We need a front cover that keeps glue off the rails and belt of a horizontal axis, 300 a year. The moving carriage reaches round it with one arm above and one below.

Take the beam's centre and the front faces of the two uprights as datum. The uprights run from 350 to 380 mm either side of centre and have M3 threads at ±373 mm, 23.5 mm above and below the middle. Nothing supports the cover between them.

The carriage's plate passes 2 mm behind the datum plane. The arms' inner faces are 47.5 mm above and below the middle, and the unit they carry passes 16 mm in front of the plane.

The cover bears only its own weight and drips. Operators see it, and wipe it by hand.

With the carriage passing close on all sides, a flat plate is enough: 756 x 92 x 2 mm. Its height leaves 1.5 mm to each arm. Its length covers 28 of the 30 mm of each upright and ends 5 mm outside the screws. The holes are 3.8 mm for M3 screws, which lets the plate be centred between the arms.

At 2 mm it weighs about 0.37 kg. It stands on edge, so it doesn't sag under that weight. It is weak against a push from the front, though: 10 N at the middle bends it by more than the 2 mm behind it, so it touches the carriage. Wipe it gently, with the machine stopped.

The blank is laser-cut from 5052 sheet, which needs no bending. Hands meet the edges, which the model leaves square, so they must be chamfered 0.5 mm on both faces before powder coating.

The model, in CadQuery:

```python
"""X cover, drawn lying: y points up, z to the front, and z = 0 is its back, on the uprights' front faces."""

import cadquery as cq

THICK = 2
X_COVER, X_COVER_SCREWS = (756, 92), (746, 47)

result = (
    cq.Workplane("XY")
    .rect(*X_COVER)
    .extrude(THICK)
    .edges("|Z")
    .fillet(1)
    .faces(">Z")
    .workplane(origin=(0, 0, THICK))
    .rarray(*X_COVER_SCREWS, 2, 2)
    .hole(3.8)
)
```
